- Holds two end-of-travel switches and two adjustable hard stops above a valve's drive shaft.
- Datum: the shaft's axis; x along it, y across, z up.
- Rests on two ledges at z 19.5, y 54 to 64 on each side, with M4 threads at x 44, y ±59. Side walls at y ±64.
- A turning gear starts at x 49.5. The lid is at z 36.
- Switches: a stack of two, 12.8 mm thick, whose rear face is at x 39. Two M2 × 16 screws pass through at y −9.75 and −0.25, z 27.
- Stops: 5 mm pins on the gear, 22 mm from the axis, rise at y ±22 and x 44. Each must be caught at about z 3.7, with adjustment.
- Load: 145 N upward on one stop at a time.
- Dry air to 40 °C.
- 400 a year.

Everything to be held lies in one line across the shaft, so a straight bar does the job: 10 × 10 mm of 6061, sawn to 127 mm, drilled and tapped. It leaves 0.5 mm to each side wall and 0.5 mm to the gear.

Two 4.5 mm holes take the fixing screws. At y ±22 there are M4 threads right through for long set screws, which reach down to the pins and are locked by nuts on top. Turning them adjusts the stops.

The 145 N push bends the bar over the 118 mm between its screws: 145 × 37 × 81 / 118 = 3,700 N mm. At the threaded hole 6 × 10 mm of section remains, with a modulus of 100 mm³, so the stress is 37 MPa. The bar gives by about 0.06 mm, or 0.2° at the gear.

The switches' M2 threads are in the front face, 4.5 mm deep. The screws have 3.2 mm left for them after passing through both switches.

The model, in CadQuery:

```python
"""Bracket. The origin is the middle of the bar, which lies at x 44, y 0, z 24.5 in the brief's coordinates."""

import cadquery as cq

PITCH = {2: 0.4, 2.5: 0.45, 3: 0.5, 4: 0.7, 5: 0.8}
CLEAR = {2.5: 2.9, 3: 3.4, 4: 4.5}
HOUSING_W = 140
SIDE = HOUSING_W / 2
WALL = 6
LEDGE_W = 10
LEDGE_Z = 19.5
STOP_R = 22
BRACKET_X, BRACKET_L, BRACKET_T = 44, 127, 10
BRACKET_SCREWS = [(BRACKET_X, s * (SIDE - WALL - LEDGE_W / 2)) for s in (-1, 1)]
BRACKET_Z = LEDGE_Z + BRACKET_T / 2
STOP_SCREWS = (-STOP_R, STOP_R)
SWITCH_Y = -5
SWITCH_Z = 27
SWITCH_HOLES = (-4.75, 4.75)
SWITCH_TAP = 4.5


def core_depth(m, depth):
    return depth + 2 * PITCH[m]


def tapped(body, plane, places, m, depth):
    return (
        body.copyWorkplane(cq.Workplane(plane))
        .pushPoints(places)
        .hole(m, depth)
        .pushPoints(places)
        .hole(m - PITCH[m], core_depth(m, depth))
    )


def front(x):
    """A face that looks toward -x."""
    return cq.Plane(origin=(x, 0, 0), xDir=(0, -1, 0), normal=(-1, 0, 0))


bracket = (
    cq.Workplane("XY")
    .box(BRACKET_T, BRACKET_L, BRACKET_T)
    .copyWorkplane(cq.Workplane("XY", origin=(0, 0, BRACKET_T / 2)))
    .pushPoints([(0, y) for _, y in BRACKET_SCREWS])
    .hole(CLEAR[4])
    .pushPoints([(0, y) for y in STOP_SCREWS])
    .hole(4)
)
bracket = tapped(
    bracket,
    front(-BRACKET_T / 2),
    [(y - SWITCH_Y, SWITCH_Z - BRACKET_Z) for y in SWITCH_HOLES],
    2,
    SWITCH_TAP,
)

result = bracket
```
